- Bearing housing for the main joints of a demolition arm. Five per machine, 500 a year.
- It sits across an arm or link that is 144, 128 or 80 mm wide, and turns between fork faces 150 mm apart.
- Through it runs a 40 mm pin that is fixed in the fork.
- It holds two bronze bushes, each 48 mm outside and 50 mm long, and two dust seals, 48 mm outside and 4 mm wide.
- The slimmest arm's end is rounded to a 45 mm radius about the pin.
- Load: 141 kN across the pin, plus 6 kN m that tries to skew it when the machine slews with its tool jammed.
- Rental use: dusty, and greased seldom, through one M6 nipple.

Skew is best resisted by bushes set far apart, so the hub fills the fork: 149 mm long, with 0.5 mm free at each end. The bush centres are then 91 mm apart, and 6 kN m adds 66 kN to one of them. With half of 141 kN, that bush sees (70.5 + 66) × 1,000 / (40 × 50) = 68 MPa.

Each end has a 48 mm seat, 54 mm deep, for a bush with its seal outside. Between the seats a 41 mm land narrows to 44 mm. It stops the bushes and leaves 2 mm round the pin for grease, which one radial M6 hole feeds to both sides.

It is turned from S355 tube, 70 mm outside, which leaves an 11 mm wall and about 10 mm of arm plate round it. The seats are bored in line after welding.

The part in CadQuery (millimetres):

```python
"""Wide hub."""

import cadquery as cq

PIN_D = 40
BUSH_D = 48
BUSH_LENGTH = 50
SEAL_WIDTH = 4
HUB_D = 70
WIDE_HUB = 149

length = WIDE_HUB
edge = 0.5

tube = (
    cq.Workplane("XY", origin=(0, 0, -length / 2))
    .circle(HUB_D / 2)
    .circle(BUSH_D / 2)
    .extrude(length)
    .edges("%CIRCLE")
    .chamfer(edge)
)

ring_length = length - 2 * (BUSH_LENGTH + SEAL_WIDTH)
ring = (
    cq.Workplane("XY", origin=(0, 0, -ring_length / 2))
    .circle((BUSH_D + 2) / 2)
    .circle((PIN_D + 4) / 2)
    .extrude(ring_length)
)

rod = cq.Workplane("YZ").circle(6 / 2).extrude(HUB_D)

result = tube.union(ring).cut(rod)
```
